- Holds two cable sheaths down in a plastic saddle inside a motor, so that a pull never reaches the solder joints.
- Datum: motor axis; the saddle's top is z = 0.
- Saddle: follows radius 23.5. Its screw holes, for 2.2 mm tapping screws, lie on that radius at 64 and 116°.
- Sheaths: 6.5 mm at x 4 and 5 mm at x −4.5, lying toward 90°. Each stands 15 % of its diameter above the saddle until it is pressed down.
- Free room: radius 14.3 to 26.8, and up to z 4.7 including screw heads 1.8 mm high. It ends at two radial lugs of the motor's rear shield, 8 mm wide, with their middles at 45 and 135°.
- Pull on either lead: 25 N.
- 6,000 pieces a year.

Pressing both sheaths flush takes a stiff, flat bar in very little height. Steel at 1.5 mm does it: with the screw heads the clamp reaches z 3.3, below the 4.7 mm limit. A plastic bar would have to be thicker for the same stiffness.

The bar is curved. A straight one between the two screws, 20.6 mm apart, would lie 2.4 mm inside the saddle's arc at the middle and press the sheaths beside their support. At 6 mm wide it spans radius 20.5 to 26.5, just inside the room, and spreads the squeeze along the sheath.

The two holes are 2.5 mm, free for the 2.2 mm screws. The ends are rounded and reach 3 mm past each hole's centre, which leaves just over 0.5 mm to the shield's lugs.

It is a flat blank with two holes, so it is stamped from galvanised sheet. Tumbling afterwards removes the burr that would cut the sheaths.

CAD program (FreeCAD, mm):

```python
"""Lead clamp."""

import math
import FreeCAD as App
import Part
from FreeCAD import Vector

SMALL_HOLE_D = 2.5
SADDLE_R = 23.5
SADDLE_ANGLES = (64, 116)
CLAMP_W = 6
CLAMP_T = 1.5


def polar(radius, angle):
    return Vector(radius * math.cos(math.radians(angle)), radius * math.sin(math.radians(angle)), 0)


def clamp_end(angle, turn):
    """The edges of one rounded end, from the inner arc to the outer arc."""
    inner, outer = SADDLE_R - CLAMP_W / 2, SADDLE_R + CLAMP_W / 2
    length, r = CLAMP_W / 2, CLAMP_W / 2 - 0.2
    bulge = r * math.sqrt(0.5)

    def point(radius, beyond):
        return polar(radius, angle) + polar(beyond, angle + turn)

    p = [
        point(inner, 0),
        point(inner, length - r),
        point(inner + r, length),
        point(outer - r, length),
        point(outer, length - r),
        point(outer, 0),
    ]
    return [
        Part.LineSegment(p[0], p[1]).toShape(),
        Part.Arc(p[1], point(inner + r - bulge, length - r + bulge), p[2]).toShape(),
        Part.LineSegment(p[2], p[3]).toShape(),
        Part.Arc(p[3], point(outer - r + bulge, length - r + bulge), p[4]).toShape(),
        Part.LineSegment(p[4], p[5]).toShape(),
    ]


def saddle_arc(radius):
    start, end = SADDLE_ANGLES
    return Part.Arc(polar(radius, start), polar(radius, (start + end) / 2), polar(radius, end)).toShape()


def lead_clamp_outline():
    """The bar follows the saddle, and ends half its width beyond each screw."""
    edges = clamp_end(SADDLE_ANGLES[0], -90)
    edges.append(saddle_arc(SADDLE_R + CLAMP_W / 2))
    edges += reversed(clamp_end(SADDLE_ANGLES[1], 90))
    edges.append(saddle_arc(SADDLE_R - CLAMP_W / 2))
    return Part.Face(Part.Wire(edges))


bar = lead_clamp_outline().extrude(Vector(0, 0, CLAMP_T))
for a in SADDLE_ANGLES:
    bar = bar.cut(Part.makeCylinder(SMALL_HOLE_D / 2, CLAMP_T + 2, polar(SADDLE_R, a) - Vector(0, 0, 1)))

result = bar
Part.show(result)
```
